- Houses a motor controller on top of a drone's arm, close to the rotor, sealed against spray and hosing.
- Datum: tube axis at the controller's middle; x toward the motor, z up.
- Arm tube: 41.275 mm. Supply leads rise through its top at x = -39, inside a rubber ring 33 mm across whose free top is at z = 22.35.
- Board: 106 × 48 mm, underside at z = 33, screws at (±49, ±20). Phase sockets hang 7 mm under its +x edge, at y = 0 and ±13.5; supply sockets hang 10 mm at x = -39.
- The phase leads leave through the +x wall in push-in rubber grommets, made for 9 mm holes in a 2.4 mm wall.
- A heat pad presses the board down around x = 29.
- Lid: 119 × 65 mm, underside at z = 38.4, over 2 mm foam; 2.9 mm screws at (±54, ±27.5).
- A clamp half below the tube takes 3.5 mm screws at the same places.
- The board may burn if it fails. 12,000 a year.

A live 52 V board calls for a flame-retardant insulator, and 12,000 a year suits moulding: PA6-GF30 V0, with walls of about 2.2 mm and 0.8° of draft.

The tray is a box 120 × 66 mm with a floor from z = 22 to 24.2. The end walls reach down and are cut to the tube, so the tray sits on two narrow saddles. A 28 mm window in the floor passes the supply leads, and its rim presses the rubber ring by 0.35 mm.

Posts hold the board 8.8 mm above the floor, enough for the 7 mm sockets; the longer supply sockets hang in the window. Four ribs back the board's edges where the heat pad pushes.

Corner bosses take the screws from both sides. The holes are blind, with 2.8 mm left between them, so no water passes. Stops on the bosses set the foam to 1.4 mm. Three 9 mm holes for the phase leads are drilled afterwards, which saves a slide. The draft thickens the end wall from 2.2 mm at the rim to 2.4 mm at these holes, which suits the grommets.

The part in build123d (millimetres):

```python
"""Controller tray."""

import math
from collections import namedtuple
from build123d import *

CORNERS = {"front left": (1, 1), "rear left": (-1, 1), "rear right": (-1, -1), "front right": (1, -1)}
CLAMP_GAP = 0.2  # each half of a clamp stops this short of the middle, so that its bolts squeeze the tube
TUBE_D = 41.275
ESC_L = 120
ESC_W = 66
ESC_WALL = 2.2
ESC_FLOOR = 22
ESC_BOARD_Z = 33
ESC_RIM = 37
LID_Z = 38.4
LID_STOP_D = 5.2
ESC_SCREW, ESC_BOARD, ESC_BOARD_SCREWS = (54, 27.5), (106, 48), [(x, y) for x in (-49, 49) for y in (20, -20)]
ESC_WIRE_X = -39
ESC_WIRE_D = 25
BULLET, PHASE_PITCH, PHASE_HOLE_D = (7, 10), 13.5, 9  # sockets for 5.5 mm bullet plugs, under the board
FET_X = 29
PITCH = {3: 0.5, 4: 0.7, 5: 0.8, 6: 1, 8: 1.25, 20: 1.5}
UP = (0, 0, 1)
CUT = Mode.SUBTRACT


def tan(degrees):
    return math.tan(math.radians(degrees))


def four(x, y):
    return [(sx * x, sy * y) for sx, sy in CORNERS.values()]


def both_y(half):
    """An outline, or a set of places, from its +y half."""
    return [*half, *((x, -y, *rest) for x, y, *rest in reversed(half))]


def outline(points, r=0, inset=0):
    clockwise = sum(a[0] * b[1] - a[1] * b[0] for a, b in zip(points, [*points[1:], points[0]])) < 0
    with BuildSketch() as sketch:
        Polygon(*(points[::-1] if clockwise else points), align=None)
        if inset:
            offset(amount=-inset, kind=Kind.INTERSECTION)
        if r:
            fillet(sketch.vertices(), r)
    return sketch.sketch


def oblong(w, h, r=0, at=(0, 0)):
    return outline([(at[0] + x, at[1] + y) for x, y in four(w / 2, h / 2)], r)


def discs(d, *places):
    with BuildSketch() as sketch:
        with Locations(*(places or [(0, 0)])):
            Circle(d / 2)
    return sketch.sketch


def prism(sketch, height, angle):
    with BuildPart() as feature:
        extrude(sketch, height, dir=UP)
    return Part([solid.draft([face for face in solid.faces() if abs(face.normal_at().Z) < 0.5], Plane.XY, angle) if angle else solid for solid in feature.solids()])


def pad(sketch, start, end, draft=0, on=Plane.XY, mode=Mode.ADD):
    """Extrudes a sketch from start to end along a plane's normal; it narrows toward the end by the draft."""
    feature = prism(sketch, abs(end - start), draft)
    add(on.offset(start).location * (feature if end > start else feature.mirror(Plane.XY)), mode=mode)


def axis_at(at, way):
    return Plane(at, z_dir=way).location


def revolved(profile, at=(0, 0, 0), way=UP):
    """A profile of (radius, height), revolved about an axis."""
    with BuildPart() as feature:
        revolve(Plane.XZ * outline(profile), Axis.Z)
    return axis_at(at, way) * feature.part


def turned(profile, at=(0, 0, 0), way=UP, mode=Mode.ADD):
    add(revolved(profile, at, way), mode=mode)


def rod(d, start, end, at=(0, 0, 0), way=UP, draft=0, mode=Mode.ADD):
    turned([(0, start), (d / 2, start), (d / 2 - abs(end - start) * tan(draft), end), (0, end)], at, way, mode)


ALONG = (1, 0, 0)
Drill = namedtuple("Drill", "at along d depth thread reamed", defaults=(0, False))  # thread: its depth


def drill_shape(hole):
    r = (hole.d - PITCH[hole.d] if hole.thread else hole.d) / 2
    mouth = [(hole.d / 2, -1), (hole.d / 2, hole.thread), (r, hole.thread)] if hole.thread else [(r, -1)]
    return revolved([(0, -1), *mouth, (r, hole.depth - 0.6 * r), (0, hole.depth)], hole.at, hole.along)


def drilled(holes):
    add([drill_shape(hole) for hole in holes], mode=CUT)


ESC_DRAFT, ESC_WINDOW_D, PHASE_Z = 0.8, ESC_WIRE_D + 3, ESC_BOARD_Z - BULLET[0] / 2
TRAY_HOLES = [Drill((ESC_L / 2 - PHASE_Z * tan(ESC_DRAFT), k * PHASE_PITCH, PHASE_Z), (-1, 0, 0), PHASE_HOLE_D, 5.6) for k in (-1, 0, 1)]


def tray_moulding():
    room = oblong(ESC_L - 2 * ESC_WALL - 1, ESC_W - 2 * ESC_WALL - 1, 2)
    with BuildPart() as tray:
        pad(oblong(ESC_L, ESC_W, 4.5), CLAMP_GAP, ESC_RIM, ESC_DRAFT)
        pad(oblong(ESC_L - 2 * ESC_WALL, ESC_W - 2 * ESC_WALL, 2.5), 0, ESC_FLOOR, ESC_DRAFT, mode=CUT)
        pad(room, ESC_RIM, ESC_FLOOR + ESC_WALL, ESC_DRAFT, mode=CUT)
        for x, y in four(ESC_SCREW[0] + 0.3, ESC_SCREW[1] + 0.3):  # bosses, run into the corners
            pad(oblong(7.8, 7.8, 3, (x, y)), ESC_FLOOR + 1, CLAMP_GAP, 0.6)
            pad(oblong(7.4, 7.4, 3, (x, y)), ESC_FLOOR + 1, ESC_RIM, 0.6)
        pad(discs(LID_STOP_D, *four(*ESC_SCREW)), ESC_RIM, LID_Z, 1)
        pad(discs(6.4, *ESC_BOARD_SCREWS), ESC_FLOOR + 1, ESC_BOARD_Z, 1)
        for x, y in both_y([(FET_X + way * 11, ESC_BOARD[1] / 2 + 2) for way in (-1, 1)]):  # ribs that back the board against the thermal pad
            pad(oblong(1.8, 10, 0.6, (x, y)), ESC_FLOOR + 1, ESC_BOARD_Z, 0.6)
        rod(TUBE_D, -ESC_L, ESC_L, way=ALONG, mode=CUT)
        pad(discs(2.95, *four(*ESC_SCREW)), 0, ESC_FLOOR - 1.5, 0.6, mode=CUT)
        pad(discs(2.45, *four(*ESC_SCREW)), LID_Z, ESC_FLOOR + 1.3, 0.6, mode=CUT)
        pad(discs(2.3, *ESC_BOARD_SCREWS), ESC_BOARD_Z, ESC_FLOOR + ESC_WALL, 0.6, mode=CUT)
        pad(discs(ESC_WINDOW_D, (ESC_WIRE_X, 0)), ESC_FLOOR, ESC_FLOOR + ESC_WALL, mode=CUT)
    return tray.part


with BuildPart() as tray:
    add(tray_moulding())
    drilled(TRAY_HOLES)

result = tray.part
```
